Five aluminium planks, each 200 mm wide, lie side by side and have to become one table 1000 mm wide. Four of the pieces wanted here lie across them underneath, and the table stands on these on a school bench.

In its underside each plank has two slots, 40 and 160 mm from its left edge. They are 6.2 mm wide and 6.8 mm deep and hold M5 slot nuts, whose thread ends 6.2 mm up. The piece should not show at the table's sides, and must not scratch or rock on the bench.

The finished station weighs 86 kg, and two people will lift it by the edges where your piece ends. Count on 400 a year.

Lifting is the hard case. With these bars the station weighs about 91 kg, and each bar carries a quarter of that, about 223 N, spread over its length. That bends it with 223 × 0.95 / 8 = 26 N m, even if the planks give no help.

A flat bar of 40 × 25 mm keeps a section modulus of at least 2950 mm³ beside a countersunk hole, so the stress stays under 10 MPa. 6061-T6 bears over 20 times that.

Hands, not strength, set the thickness. A bar of 12 mm would be strong enough, but would leave only 12 mm under the table's edges, too little for fingers, which would be crushed when the table is set down. So the bar is 25 mm thick, the usual least gap for fingers, and is held by M5 × 30 screws, which reach 5.2 mm up into the slots.

The extra 13 mm add about 5 kg on the four bars, so two people would have some 46 kg each, where about 25 kg is the usual limit. At least four should lift it.

The bar is 950 mm long and ends 25 mm inside each edge of the table, out of sight. Ten countersunk M5 holes, two per plank, tie every plank at two places so that it can't tilt against its neighbour. The heads lie 0.2 mm below the surface, and only flat metal touches the bench.

Stock bar needs only sawing, drilling and edges broken by hand, so that they don't scratch the bench. The holes are drilled in a jig, since they set the planks' spacing.

The model, in build123d:

```python
"""Cross bar. Four of them join the planks into one plate, and stand on the bench. x = 0 is the table's middle, z = 0 the bench."""

from build123d import *

DOWN = (Align.CENTER, Align.CENTER, Align.MAX)
CLEAR = {2: 2.4, 2.5: 2.9, 3: 3.4, 4: 4.5, 5: 5.5, 6: 6.6}
SUNK_HEAD = 2.24  # a countersunk head is so many diameters across


def facing(way, *points):
    """Places whose z looks along one of the axes."""
    turn = {"+Z": (0, 0, 0), "-Z": (180, 0, 0), "+X": (0, 90, 0), "-X": (0, -90, 0), "+Y": (-90, 0, 0), "-Y": (90, 0, 0)}[way]
    return [Location(point, turn) for point in points]


def drill(places, diameter, depth):
    with Locations(*places):
        Cylinder(diameter / 2, depth, align=DOWN, mode=Mode.SUBTRACT)


def countersink(places, size, depth, below=0.0):
    """Clearance holes for countersunk screws whose heads lie so far below the face."""
    drill(places, CLEAR[size], depth)
    with Locations(*places):
        Cone(size / 2, SUNK_HEAD * size / 2 + below, (SUNK_HEAD - 1) * size / 2 + below, align=DOWN, mode=Mode.SUBTRACT)


def block(x0, x1, y0, y1, z0, z1, radius=0, mode=Mode.ADD):
    """A box between coordinates, with its upright corners rounded."""
    with BuildSketch(Plane.XY.offset(z0), mode=Mode.PRIVATE) as plan:
        with Locations(((x0 + x1) / 2, (y0 + y1) / 2)):
            RectangleRounded(x1 - x0, y1 - y0, radius) if radius else Rectangle(x1 - x0, y1 - y0)
    extrude(plan.sketch, z1 - z0, mode=mode)


TABLE = (1000, 1200, 20)
PLANK_W = 200
BAR = (950, 40, 25)  # its thickness is the room for fingers under the table's edges
BAR_SLOTS = (40, 160)


def bar_screws():
    return [(x + k * PLANK_W - TABLE[0] / 2, 0, 0) for k in range(TABLE[0] // PLANK_W) for x in BAR_SLOTS]


length, width, thick = BAR
with BuildPart() as bar:
    block(-length / 2, length / 2, -width / 2, width / 2, 0, thick)
    countersink(facing("-Z", *bar_screws()), 5, thick, 0.2)

result = bar.part
```
